Behind a robot's smoked visor, two eye lights and an infrared receiver share one circuit board. Light from the eyes must not spill into the receiver or from one eye to the other. Please design the piece that keeps them apart; we need 100,000 a year.

Datum is the board's front face, at the head's middle, with y up from the head's centre. The eyes are at x ±19.5, y −3, each behind a 10 mm round opening in the head's shell. The receiver is at x 0, y −3, stands 4 mm high and looks out through a 14 mm opening, which must stay clear. The shell's inner face comes as close as 8 mm to the board beside the eyes, on their outer side, and curves away to about 12 mm on the side toward the receiver. Two 5 mm shell bosses at x ±10, y 5 end 1.2 mm in front of the board, and 2.3 mm screws pass through the board into them. There is no load but the screws' clamping.

The job is to stop light, so the material is black ABS, moulded in one piece for both eyes. Each eye gets a tube that stands on the board round its light. It is 12 mm outside and about 9.3 mm inside, so the whole 10 mm opening looks into black wall or light. At 7.6 mm high it ends just short of the shell on the outer side, where that is 8 mm away at the closest. Toward the receiver the shell is about 12 mm away, so a tube cut level at 7.6 mm would leave a gap of over 4 mm there, and the eye's light would spill through it into the head and to the receiver. The tube's top therefore slants with the shell. It climbs to 11.5 mm on the receiver's side, and its lower edge lies 0.7 mm below its upper one, since the shell curves in there too. The gap is then about 0.5 mm toward the receiver and under 1 mm all round. The flattest ray from the board, from the foot of the tube's far side, is over 1 mm above the top once it has crossed the 1.3 mm wall, so it strikes the shell and doesn't get out. Only a little light scattered in the gap can.

A 1.2 mm strip joins the tubes and fills the gap between board and bosses, so the board's own two screws clamp it and it needs no fixing of its own. The strip runs between the screws at y 5, and two arms 4 mm wide lead from there down to the tubes. The strip lies lower than the receiver's 4 mm face, so the receiver's view stays open. Tubes and bores taper the same way, and the piece leaves a plain two-part mould.

The model, in build123d:

```python
"""Light baffle."""

import math
from build123d import *

DRAFT = 0.7
CLEAR_D = 2.5
BOSS_D = 5
EYE = (19.5, -3)
EYE_D = 10
HEAD_BOARD_SCREW = (10, 5)
BAFFLE_T = 1.2
BAFFLE_H, BAFFLE_H_IN = 7.6, 11.5  # a tube's top on its outer side, and toward the receiver
BAFFLE_RISE = 0.7  # from the top's lower edge to its upper one


def post(x, y, d, z0, z1, draft=DRAFT):
    """A round post of diameter d at z0 that narrows toward z1 by its draft."""
    base = Plane((x, y, z0), x_dir=(0.6, 0.8, 0), z_dir=(0, 0, z1 - z0))
    return Solid.make_cone(d / 2, d / 2 - abs(z1 - z0) * math.tan(math.radians(draft)), abs(z1 - z0), base) if draft else Solid.make_cylinder(d / 2, abs(z1 - z0), base)


def over_top(x, y):
    """All that lies over a tube's top, which slants with the shell."""
    way = (math.copysign(BAFFLE_H_IN - BAFFLE_H, x), -BAFFLE_RISE, EYE_D + 2)
    return Solid.make_cylinder(EYE_D, EYE_D, Plane((x, y, (BAFFLE_H + BAFFLE_H_IN) / 2), z_dir=way))


HEAD_BOARD_SCREWS = [(s * HEAD_BOARD_SCREW[0], HEAD_BOARD_SCREW[1]) for s in (-1, 1)]
EYES = [(s * EYE[0], EYE[1]) for s in (-1, 1)]

(screw_x, screw_y), (eye_x, eye_y) = HEAD_BOARD_SCREW, EYE
with BuildPart() as baffle:
    with BuildSketch():
        with Locations((0, screw_y)):
            SlotCenterToCenter(2 * screw_x, BOSS_D + 1)
        for s in (-1, 1):
            with Locations(Location((s * (screw_x + eye_x) / 2, (screw_y + eye_y) / 2), -s * math.degrees(math.atan2(screw_y - eye_y, eye_x - screw_x)))):
                Rectangle(math.dist(HEAD_BOARD_SCREW, EYE), 4)
        with Locations(*HEAD_BOARD_SCREWS):
            Circle(CLEAR_D / 2, mode=Mode.SUBTRACT)
    extrude(amount=BAFFLE_T)
    add([post(x, y, EYE_D + 2, 0, BAFFLE_H_IN + 1) for x, y in EYES])
    add([post(x, y, EYE_D - 0.6, -1, BAFFLE_H_IN + 2) for x, y in EYES], mode=Mode.SUBTRACT)
    add([over_top(x, y) for x, y in EYES], mode=Mode.SUBTRACT)

result = baffle.part
```
